The wooden base of a small balance stands on three M6 screws. Each needs a lasting thread in the wood, and that thread is this part's job.

Heights count from the base's underside.
- Hole in the oak: 10 mm across, 16 mm deep, open at the underside.
- Screw: M6 x 1, entering from below. Two are turned to level the base; at their middle setting the end is 9 mm up and the shoulder 7 mm down. The third stays put.
- The screw must rise at least 4.5 mm from there before its shoulder touches anything, and must still hold when run 5 mm out.
- The loaded balance weighs up to 30 N, and may stand on one foot for a moment. The load pushes upward into the wood.
- The part must not turn or drop out when the screw is turned by hand.
- Indoor use, with changing humidity.
- Needed: 600 a year.

A thread cut in oak would wear with every levelling, so the screw gets a brass one. The bush is turned from free-cutting bar, with an M6 thread right through.

Its body is 10 mm long and 10.08 mm across under the crests of a knurl. Pressed into the 10 mm hole, the knurl bites into the wood and stops the bush from turning with the screw. A 0.4 mm chamfer starts it straight.

The load pushes upward, so a flange 14 mm across bears on the underside and the press fit carries none of it. The flange is 2 mm thick, which leaves 5 mm below it for the screw's shoulder to rise.

With the screw run 5 mm out, its end is still 4 mm inside the wood. Together with the flange's 2 mm, that keeps 5 to 6 mm of thread engaged, nearly one diameter.

The model, in CadQuery:

```python
"""Foot bush."""

import cadquery as cq

M6 = 6
EDGE_BREAK = 0.4
BUSH_KNURL = 10.08
BUSH_L = 10
BUSH_FLANGE_D = 14
BUSH_FLANGE = 2


# the crests of its knurl, which stand proud of this diameter and bite into the wood, are left off
result = (
    cq.Workplane("XY", origin=(0, 0, -BUSH_FLANGE))
    .circle(BUSH_FLANGE_D / 2)
    .extrude(BUSH_FLANGE)
    .faces(">Z")
    .workplane()
    .circle(BUSH_KNURL / 2)
    .extrude(BUSH_L)
    .faces(">Z")
    .edges()
    .chamfer(EDGE_BREAK)
    .faces(">Z")
    .workplane()
    .hole(M6)
)
```
